- What it does: forms the roof of a splash cover over the lower beams of a scanning bridge, under falling water.
- Datum: x from the bridge's middle, y from its front face.
- It rests on two battens 20 mm wide, at y 75 and y 425. Each has 5.5 mm screw holes at x ±250, ±750 and ±1,250.
- Front and back sheets, stainless 304 and 1.5 mm thick, join it underneath for good. Their outer faces are at y -30 and y 530.
- Rubber trims for 1.5 mm sheet grip both ends over 6 mm and stand out 12 mm beyond them.
- Posts rise at x ±1,385 and must not touch the trims.
- No load but water, its own weight and the back sheet, which is 274 mm high, weighs about 9 kg and hangs from its back edge.
- The cover is longer than the shop's press brake.
- Six a year.

Since the cover is too long to fold, its roof is a flat sheet with the front and back welded on. It is 304 like them, laser-cut from 1.5 mm, which is also what the end trims grip.

It measures 2,696 x 560 mm. The width brings its edges flush with the outer faces of the sheets below. The length leaves 25 mm between each trim and its post.

Twelve 5.5 mm holes match the battens. The rows are 350 mm apart and each edge overhangs its row by 105 mm, so the thin sheet is held along its whole length. The back sheet's 88 N, 105 mm out from the row, bends it with only about 9 MPa.

The sheet is too large to tumble. Its outline is broken by 0.25 mm on both faces with a brush, while it is still flat. It is polished after welding.

The part in CadQuery (millimetres):

```python
"""Cover top."""

import cadquery as cq

SIDES = (-1, 1)
CLEAR = {3: 3.4, 4: 4.5, 5: 5.5, 6: 6.6, 8: 9, 10: 11}  # ISO 273 clearance holes
BRUSH_BREAK = 0.25  # the cut edges of large sheets
THIN_SHEET = 1.5
GRID = 50
BEAM_W = 100
BRIDGE_D = 500
BEAM_YS = (BEAM_W / 2, BRIDGE_D - BEAM_W / 2)
SLOT_YS = [y + s * GRID / 2 for y in BEAM_YS for s in SIDES]
COVER_HALF = 1348
COVER_Y = (-30, 530)
COVER_SCREWS = [500 * (k - 2.5) for k in range(6)]
COVER_ROWS = SLOT_YS[1:3]


# one flat sheet; front and back are welded on, as the cover is longer than the brake
result = (
    cq.Workplane("XY", origin=(0, sum(COVER_Y) / 2, 0))
    .box(2 * COVER_HALF, COVER_Y[1] - COVER_Y[0], THIN_SHEET, centered=(True, True, False))
    .faces("|Z")
    .edges()
    .chamfer(BRUSH_BREAK)
    .faces(">Z")
    .workplane(origin=(0, 0, 0))
    .pushPoints([(x, y) for x in COVER_SCREWS for y in COVER_ROWS])
    .hole(CLEAR[5])
)
```
